Light reaches the tip of a surgical scope through glass fibres that lie round it in a sleeve. This inner tube keeps the fibres off the scope.

1. Outer tube: 13 mm bore, on the same axis. The two tips are flush.
2. Fibres: 14 mm² of loose glass, to fill about 70% of the space between the tubes, then potted.
3. The fibres are already threaded when this tube is pushed in through them, tip first.
4. The scope, 10 mm across, slides in and out by hand and must not stick.
5. The rear end is bonded 1.5 mm deep in a cap. The socket's floor is 126.5 mm from the tip, and its bore will be made to suit.
6. Steam at 134 °C. Five a year.

Fibre packing sets the outside diameter. 14 mm² at 70% needs 20 mm² of space, and a 12 mm tube in a 13 mm bore leaves 0.785 x (13² - 12²) = 19.6 mm², which is 71% full.

Inside, the scope wants a little play over its 10 mm, so the bore is 10.2 mm. That leaves a wall of 0.9 mm, which is no stock size, so I cut the piece from 12 x 1 mm drawn precision tube and ream its 10 mm bore to 10.2 mm. I use 316 stainless, for steam.

A square front end would catch and snap the fibres on its way through. A taper down to 11 mm at the tip fails twice: its open 10.2 mm mouth scoops up fibres instead of parting them, and at the flush tip the space grows to 0.785 x (13² - 11²) = 37.7 mm², which is only 37% full. The tube therefore stays 12 mm across to the tip. A smooth pointed plug, also 12 mm across and with a spigot in the bore, leads it through the fibres and is pulled out forwards. The tube is 126.5 mm long, from flush tip to socket floor. Both ends are deburred and the piece is tumbled, since fibres touch it outside and the scope inside.

CAD program (FreeCAD, mm):

```python
"""Liner tube, plain to the tip. A pointed plug leads it through the loose fibres, which are then potted between it and the sleeve tube. The tip is at z = -142 and the rear end at z = -15.5."""

import FreeCAD as App
import Part
from FreeCAD import Vector

RING_SEAT = 10
CUP_L = 14
HUB_T = 3
SLEEVE_L = 135
SLEEVE_BORE = 10.2
LINER_D = 12
SLEEVE_CAP_L = 6
CAP_SPIGOT_L = 4
LINER_SOCKET = 1.5
HUB_FRONT = RING_SEAT - CUP_L - HUB_T
SLEEVE_TIP = HUB_FRONT - SLEEVE_L
HEAD_END = HUB_FRONT - SLEEVE_CAP_L
CHAMBER_END = HEAD_END - CAP_SPIGOT_L


end = CHAMBER_END + LINER_SOCKET
tip = Vector(0, 0, SLEEVE_TIP)
liner = Part.makeCylinder(LINER_D / 2, end - SLEEVE_TIP, tip)
bore = Part.makeCylinder(SLEEVE_BORE / 2, end - SLEEVE_TIP, tip)

result = liner.cut(bore)
Part.show(result)
```
